Design the nozzle that rinses the bevel of a spinning 300 mm wafer from below, with PGMEA at up to 2 bar, in a cleanroom at 20 to 25 °C. It sits on a flat arm 12 mm wide, over a socket 5.5 mm across and 3.6 mm deep at radius 131 from the wafer's axis; two M2 threads lie 5.5 mm inward of the socket and 3.2 mm to either side. Measured from the arm's face, the wafer's underside is 18 mm up, and the surrounding cup leaves a gap 12.6 mm wide out to radius 140.5, then a notch 5 mm wide with its floor at 13.8 mm, through which the jet must pass; we need 400 a year.

The jet should land just inside the wafer's edge, so that spin carries the solvent out round the bevel. It starts 9 mm up on the socket's axis and rises at 30°. The remaining 9 mm of height takes 9 / tan 30° = 15.6 mm outward, to radius 146.6, which is 3.4 mm inside the edge. On that line it also clears the floor of the cup's notch.

The outer face slopes almost square to the jet, so the 0.6 mm drill doesn't wander and the hole is only about 2 mm long. A 2 mm bore feeds it. The block is 12 mm high and stays 6 mm below the wafer.

A 5.55 mm spigot presses into the 5.5 mm socket and seals. Solvent pushes it out with 0.2 × 24 = 5 N, which the two M2 screws hold; their heads are sunk 6 mm. PCTFE withstands the solvent and mills cleanly at this size.

The model, in build123d:

```python
"""Bevel nozzle."""

from math import cos, radians, sin
from build123d import *

UP = (0, 0, 1)
DOWN = (0, 0, -1)
RIGHT = (1, 0, 0)
BACK = (0, 1, 0)
CUT = Mode.SUBTRACT
STANDING = (Align.CENTER, Align.CENTER, Align.MIN)


def grid(xs, ys, zs):
    """Every point that the three coordinates, or lists of coordinates, give."""
    xs, ys, zs = (v if isinstance(v, (tuple, list)) else (v,) for v in (xs, ys, zs))
    return [(x, y, z) for x in xs for y in ys for z in zs]


def pair(half, centre=0):
    return (centre - half, centre + half)


CLEAR = {2: 2.2, 3: 3.4, 4: 4.5, 5: 5.5, 6: 6.6}
COUNTERBORE = {2: 4, 3: 6.5, 4: 8, 5: 10, 6: 11}
SINK = {3: 3.5, 4: 4.5, 5: 5.5, 6: 6.5}  # its depth
TIGHT_IN_PLASTIC = 0.05
BEVEL_ARM_W = 12
BEVEL_SOCKET_D = 5.5
BEVEL_NOZZLE_H = 12
BEVEL_NOZZLE_BORE = 2
BEVEL_SPIGOT_L = 3.5
BEVEL_JET_D = 0.6
BEVEL_JET_Z = 9
BEVEL_JET_RISE = 30
BEVEL_JET_WAY = (cos(radians(BEVEL_JET_RISE)), 0, sin(radians(BEVEL_JET_RISE)))  # it meets the wafer 3.4 inside its edge
BEVEL_NOZZLE_SCREWS, BEVEL_NOZZLE_SINK = grid(-5.5, pair(3.2), BEVEL_NOZZLE_H), 6


def facing(point, way):
    """The place at a point whose z axis looks along way."""
    return Plane(origin=point, z_dir=way).location


def bosses(d, points, way, length, mode=Mode.ADD):
    with Locations(*[facing(p, way) for p in points]):
        Cylinder(d / 2, length, align=STANDING, mode=mode)


def holes(d, points, way, depth):
    bosses(d, points, way, depth, CUT)


def counterbores(thread, points, way, depth, sink=None):
    holes(CLEAR[thread], points, way, depth)
    holes(COUNTERBORE[thread], points, way, sink or SINK[thread])


def across(axis, at):
    """The sketch plane across an axis, and the axis. Sketch coordinates are y, z across X; x, z across Y; x, y across Z."""
    return {"X": (Plane.YZ.offset(at), RIGHT), "Y": (Plane.XZ.offset(-at), BACK), "Z": (Plane.XY.offset(at), UP)}[axis]


def outline(plane, corners):
    """A sketch through corners (u, v) or (u, v, radius)."""
    with BuildSketch(plane) as sketch:
        Polygon(*[c[:2] for c in corners], align=None)
        for u, v, radius in [c for c in corners if len(c) == 3]:
            fillet(sketch.vertices().sort_by_distance((u, v, 0))[0], radius)
    return sketch.sketch


def prism(axis, corners, span, mode=Mode.ADD):
    plane, way = across(axis, min(span))
    extrude(outline(plane, corners), amount=abs(span[1] - span[0]), dir=way, mode=mode)


with BuildPart() as nozzle:
    prism("Y", [(-9, 0), (7, 0), (7, 3.5), (2, BEVEL_NOZZLE_H), (-9, BEVEL_NOZZLE_H)], pair(BEVEL_ARM_W / 2))
    bosses(BEVEL_SOCKET_D + TIGHT_IN_PLASTIC, [(0, 0, 0)], DOWN, BEVEL_SPIGOT_L)
    holes(BEVEL_NOZZLE_BORE, [(0, 0, -BEVEL_SPIGOT_L)], UP, BEVEL_SPIGOT_L + BEVEL_JET_Z + 1)
    holes(BEVEL_JET_D, [(0, 0, BEVEL_JET_Z)], BEVEL_JET_WAY, 10)
    counterbores(2, BEVEL_NOZZLE_SCREWS, DOWN, BEVEL_NOZZLE_H, BEVEL_NOZZLE_SINK)

result = nozzle.part
```
